This is the pressure tube of a lock cylinder, one per unit, 1,000 a year. Lengths are from its base end.

The piston's seal runs in a 50 mm bore and travels from 26 to 66 mm. The end cap screws in with an M54 × 1.5 thread from 89 to 101 mm, where its flange meets the tube's end; its O-ring seals in the same 50 mm bore at 77 to 82 mm. A closed base is welded on at zero, and its spigot, 50.7 mm across, reaches 4 mm into the tube. Oil enters from above through 5 mm passages at 16.5 and 72 mm, the first from a valve block, the second from an 8 mm pipe.

When the lock opens, the tube lies in a fork 66 mm wide. Working pressure is 21 MPa, and a knock shuts in 38 MPa on the base side. The cap may take 41 kN.

The fork allows 63 mm outside, with 1.5 mm free on each side. At the weakest pressurised section, relieved to 51 mm, 38 MPa gives a hoop stress of 182 MPa. S355 tube carries that and welds well to base, block and pipe. The stress at the port hole's edge is higher and has still to be tested at 38 MPa.

The welding distorts the bore, so it is honed afterwards. The 51 mm relief over the first 19 mm gives the hone its run-out. A second relief at the rod port, with sloping sides, eases the piston seal past the hole during assembly. The seal's lip, 51.8 mm across when free, still touches there, so the hole's inner edge is deburred and rounded after honing, or it would cut the seal. In service the seal stops short of it.

At the mouth come the thread, a relief groove and a taper that leads the seals in. The groove leaves 793 mm², so 41 kN on the cap is 52 MPa. The base end is bevelled 3 mm for its weld, and the rod port has a shallow socket for the pipe.

The part in FreeCAD (millimetres):

```python
"""Barrel. Its base end is at z = 0, and the side that is above in use faces +X.

The lengths named _AT and _PORT count from the pin behind the closed base, 20 before the barrel's base end.
"""

import FreeCAD as App
import Part
from FreeCAD import Vector

BORE = 50
BARREL_D = 63
STROKE = 36
BASE_AT = 10
BASE_T = 10
SPIGOT = 4
WELD_PREP = 3
UNDERCUT_D, RUN_OUT, RAMP = BORE + 1, 19, 1.5  # the bore is relieved at the base, for the hone, and at the rod port, for the piston seal
PISTON_L = 30
GLAND_L = 36
FLANGE = 5
GLAND_THREAD = 54
THREAD_L = 12
RELIEF = 3
BARREL_AT = BASE_AT + BASE_T
ROD_AT = BARREL_AT + SPIGOT + PISTON_L  # the rod's shoulder, drawn in
GLAND_AT = ROD_AT + STROKE
BARREL_L = GLAND_AT + GLAND_L - FLANGE - BARREL_AT
PASSAGE = 5
BASE_PORT = 36.5
ROD_PORT = GLAND_AT + 2
SOCKET_D = 8.2
SOCKET = 3


def turned(points):
    """Revolves (diameter, z) points about z."""
    profile = [Vector(d / 2, 0, z) for d, z in points]
    face = Part.Face(Part.makePolygon(profile + profile[:1]))
    return face.revolve(Vector(0, 0, 0), Vector(0, 0, 1), 360)


def pipe_socket():
    """Ends in the drill's point."""
    return turned([(0, 0), (SOCKET_D, 0), (SOCKET_D, -SOCKET), (0, -SOCKET - 0.3 * SOCKET_D)])


def port_undercut():
    near, far = ROD_PORT - BARREL_AT + (PASSAGE + 1) / 2, ROD_PORT - BARREL_AT - (PASSAGE + 1) / 2
    return [(BORE, near + RAMP), (UNDERCUT_D, near), (UNDERCUT_D, far), (BORE, far - RAMP)]


def barrel_mouth():
    """From the mouth inward: thread, its relief, the seals' lead-in."""
    thread, relief, mouth = BARREL_L - THREAD_L, BARREL_L - THREAD_L - RELIEF, GLAND_THREAD + 0.4
    return [(GLAND_THREAD, BARREL_L), (GLAND_THREAD, thread), (mouth, thread), (mouth, relief), (GLAND_THREAD - 1.6, relief), (BORE, relief - 3)]


barrel = turned([(BARREL_D - 2 * WELD_PREP, 0), (BARREL_D, WELD_PREP), (BARREL_D, BARREL_L), *barrel_mouth(), *port_undercut(),
                 (BORE, RUN_OUT + RAMP), (UNDERCUT_D, RUN_OUT), (UNDERCUT_D, 0)])
passages = [
    Part.makeCylinder(PASSAGE / 2, BARREL_D, Vector(0, 0, port - BARREL_AT), Vector(1, 0, 0))
    for port in (BASE_PORT, ROD_PORT)
]
socket = pipe_socket()
socket.Placement = App.Placement(Vector(BARREL_D / 2, 0, ROD_PORT - BARREL_AT), App.Rotation(Vector(0, 1, 0), 90))

result = barrel.cut(passages).cut(socket)
Part.show(result)
```
